- Removable top of a drone's electronics cover, which also carries the antennas. x forward, y left, from the centre of the aircraft.
- It rests on a thin wall whose outer corners, left half, are (129.7, 19.8), (103.9, 24.7), (41.8, 62.8), (25.8, 94.7), (-25.8, 94.7), (-41.8, 62.8), (-92.7, 44.8).
- M3 posts below at (125, ±15.5), (39, ±58.5), (-86, ±42).
- Satellite receiver with compass, 52 mm across, stuck on at (36, -4). The plug on its lead needs an 11.5 mm way through at (-33, -40).
- Antenna holder at (13, 60): screws 13 mm fore and aft of it, two thin leads down its middle.
- Antenna socket, 6.5 mm panel hole, at (-78, -34); push button, 9 mm, at (-36, 46); lamp, 4 mm, at (-7, -77).
- No metal sheet may lie directly under these antennas.
- Sun and damp; 100 a year.

The antennas rule out metal, so I use 1.5 mm phenolic laminate. It is stiff enough between six posts, and the snap-in parts get a thin, hard edge to grip.

The sheet is taped to a spoil board, drilled and routed in one set-up. Tape leaves the whole outline free for the cutter, so no clamp has to be moved and every hole keeps its place relative to the edge.

The outline is 223 x 190 mm and stands 0.3 mm outside the wall along every side. A printed wall is never quite true, and this small overhang hides it. The wall's corners are sharp, and under a plate rounded to 2 mm they would show by 0.2 mm at the front and 0.1 mm at the back. So the eight outward corners are rounded to only 0.5 mm, which leaves an overhang of at least 0.2 mm there; the six inward ones have 2 mm for the cutter.

Post and holder screws get 3.4 mm holes. The receiver's hole is 11.5 mm so that its plug passes without being cut off, and a slit grommet then closes it round the lead. The two antenna leads share one 5 mm hole under their holder.

CAD program (FreeCAD, mm):

```python
"""Lid plate."""

import FreeCAD as App
import Part
from FreeCAD import Vector

PLATE = 1.5
M3_CLEAR = 3.4
LID_OUTLINE = [(130, 20), (104, 25), (42, 63), (26, 95), (-26, 95), (-42, 63), (-93, 45)]
LID_INWARD = [LID_OUTLINE[k] for k in (1, 2, 5)]
OUTWARD_R, INWARD_R = 0.5, 2  # outward corners cover the sharp corners of the wall; inward ones leave room for the cutter
LID_POSTS = [(125, 15.5), (39, 58.5), (-86, 42)]
GROMMET_AT, BUTTON_AT, LAMP_AT, SMA_AT, HOLDER_AT = (-33, -40), (-36, 46), (-7, -77), (-78, -34), (13, 60)
GROMMET_HOLE, BUTTON_HOLE, LAMP_HOLE, SMA_HOLE, COAX_HOLE = 11.5, 9, 4, 6.5, 5  # the first two pass their leads' plugs; SMA bulkhead: 6.5 panel hole
HOLDER_POST_X = 13


def both_sides(half):
    """A closed outline from its left half."""
    return [*half, *((x, -y) for x, y in reversed(half))]


def pair(point):
    return [(point[0], -point[1]), point]


def plate(points, holes):
    """A flat piece: holes are (x, y, d)."""
    corners = [Vector(x, y, 0) for x, y in points]
    body = Part.Face(Part.makePolygon(corners + corners[:1])).extrude(Vector(0, 0, PLATE))
    for radius, inward in ((INWARD_R, True), (OUTWARD_R, False)):
        middles = [Vector(x, y, PLATE / 2) for x, y in points if ((x, abs(y)) in LID_INWARD) == inward]
        edges = [e for e in body.Edges if any(e.CenterOfMass.distanceToPoint(m) < 0.01 for m in middles)]
        body = body.makeFillet(radius, edges)
    return body.cut([Part.makeCylinder(d / 2, PLATE + 2, Vector(x, y, -1)) for x, y, d in holes])


def m3(points):
    return [(x, y, M3_CLEAR) for x, y in points]


LID_POINTS = [p for post in LID_POSTS for p in pair(post)]
HOLDER_SCREWS = [(HOLDER_AT[0] + s * HOLDER_POST_X, HOLDER_AT[1]) for s in (-1, 1)]
LID_HOLES = [*m3(LID_POINTS + HOLDER_SCREWS), (*GROMMET_AT, GROMMET_HOLE), (*BUTTON_AT, BUTTON_HOLE), (*LAMP_AT, LAMP_HOLE), (*SMA_AT, SMA_HOLE), (*HOLDER_AT, COAX_HOLE)]

result = plate(both_sides(LID_OUTLINE), LID_HOLES)
Part.show(result)
```
